800 of these a year line the hinges of a drone's folding arms, two to a hinge, one from each end. The arm's aluminium root is 11 mm high and has two lugs with a 6 mm bore on one axis; the lower lug is 2.8 mm thick, the upper 3 mm, with a 5.2 mm slot between. A stainless pin of 4.92 mm runs through. Under the lower lug the bush has to keep the arm 1 mm off the fork. Above the upper lug there is 1.8 mm to the fork, of which a 10 mm spring washer, pressing on the bush, needs 0.8 mm. In the slot a loose roller with a 6.2 mm bore and 4.9 mm height needs something to turn on. Parts of a lock begin 6.5 mm from the hinge axis. A knock on the arm loads each bush with 550 N across the pin, briefly. The hinge is turned by hand, gets wet and is not greased.

An ungreased, wet hinge that turns slowly suits acetal. Seat and bore are turned and reamed in one chucking, so they run true to each other.

The outside is 6.06 mm, a light press in the 6 mm bore. The hole is 5 mm, so the pin starts with 0.08 mm of play. The press can close the hole by up to 0.06 mm, and the pin still turns. In the thinner lug, 550 N on 5 x 2.8 mm is 39 MPa, which acetal takes for a moment.

At 5.2 mm the sleeve is longer than its lug and reaches into the slot. The two ends there carry the roller and stay 0.6 mm apart. A flange 1 mm thick sets the distance to the fork. At 10.5 mm across it covers the spring washer and stays clear of the lock.

The model, in FreeCAD:

```python
"""Hinge bush."""

import FreeCAD as App
import Part
from FreeCAD import Vector

PIN_D = 5
BUSH_D, BUSH_FIT, BUSH_L, BUSH_FLANGE_D, BUSH_FLANGE = 6, 0.06, 5.2, 10.5, 1


def turned(profile):
    """A profile of radii and heights, revolved about z."""
    points = [Vector(r, 0, z) for r, z in profile]
    face = Part.Face(Part.makePolygon(points + points[:1]))
    return face.revolve(Vector(0, 0, 0), Vector(0, 0, 1), 360)


BUSH_R = (BUSH_D + BUSH_FIT) / 2
BUSH_PROFILE = [(BUSH_FLANGE_D / 2, -BUSH_FLANGE), (BUSH_FLANGE_D / 2, 0), (BUSH_R, 0), (BUSH_R, BUSH_L - 0.3), (BUSH_R - 0.3, BUSH_L)]


def make_hinge_bush():
    return turned([(PIN_D / 2, -BUSH_FLANGE), *BUSH_PROFILE, (PIN_D / 2, BUSH_L)])


result = make_hinge_bush()
Part.show(result)
```
